Needed: the cover of a small hollow block, welded between the end face of a gantry's post and the bracket that props up its head plate.

Heights are measured down from the head plate, and distances out from the post face.

- Two side walls, 3 mm thick, outer faces 152 mm apart. They are 47 mm wide and 225 mm deep, with a 4 mm radius at the lower outer corner.
- The bracket's two walls are welded to the cover's outer face, 108 mm apart over their outsides and down to 216 mm.
- Screw washers of 30 mm lie under the head plate, 152 mm to either side of the middle.
- The bracket's lower edge pushes towards the post with up to 10 kN.

The robot is painted and stands indoors. 240 covers a year.

The push of 10 kN comes in near the bottom, so the cover needs a level leg there that leads straight to the post. I bend one strip to a right angle: 225 mm down the front, then 47 mm back under the walls. The lower leg lies 9 mm below the bracket's walls and carries 10 kN over 156 × 3.04 mm, which is 21 MPa. That is the squeeze alone: the push comes in 10.5 mm above the leg's middle, so it also bends the strip between bracket and leg. Over the bracket's 108 mm the strip yields right through at 108 × 3.04² / 4 × 235 MPa = 59 N m. With that at both ends of the step it holds 2 × 59 / 10.5 = 11 kN, just above the 10 kN, and the side walls take a share as well.

The strip is 156 mm wide, 2 mm more than the walls on each side, as a ledge for the fillet welds. It stays 59 mm clear of the screw washers.

It is laser-cut from 3 mm S235 and bent once, with a 4 mm inside radius to match the walls' corner.

CAD program (build123d, mm):

```python
"""Stub strap, the block's cover. x points out from the post face and y down from the head plate; z = 0 is the middle of its width."""

import math
from build123d import *

Z = Vector(0, 0, 1)
T3 = 3.04
STUB_GUSSET, STUB_W = [(0, 225), (47, 225), (47, 0)], 156


def bend_radius(thick):
    return math.ceil(thick * 1.2)


def outline(points):
    """A sketch through (x, y) or (x, y, corner radius)."""
    area = sum(a[0] * b[1] - b[0] * a[1] for a, b in zip(points, [*points[1:], points[0]]))
    with BuildSketch() as sketch:
        Polygon(*[p[:2] for p in (points if area > 0 else points[::-1])], align=None)
        for x, y, radius in (p for p in points if len(p) == 3):
            fillet(sketch.vertices().sort_by_distance((x, y, 0))[0], radius)
    return sketch.sketch


def folded(line, thick):
    """The section of a bent sheet whose metal lies to the left of the line."""
    points = [Vector(p) for p in line]
    lefts = [Z.cross((b - a).normalized()) for a, b in zip(points, points[1:])]
    near, far = [line[0]], [tuple(points[0] + lefts[0] * thick)[:2]]
    for p, a, b in zip(points[1:], lefts, lefts[1:]):
        q, leftward = p + (a + b) * (thick / (1 + a.dot(b))), a.cross(b).Z > 0
        near.append((p.X, p.Y, bend_radius(thick) + thick * leftward))
        far.append((q.X, q.Y, bend_radius(thick) + thick * (not leftward)))
    return outline([*near, line[-1], tuple(points[-1] + lefts[-1] * thick)[:2], *far[::-1]])


line = STUB_GUSSET
width = STUB_W

with BuildPart() as part:
    extrude(folded(line, T3), width / 2, both=True)

result = part.part
```
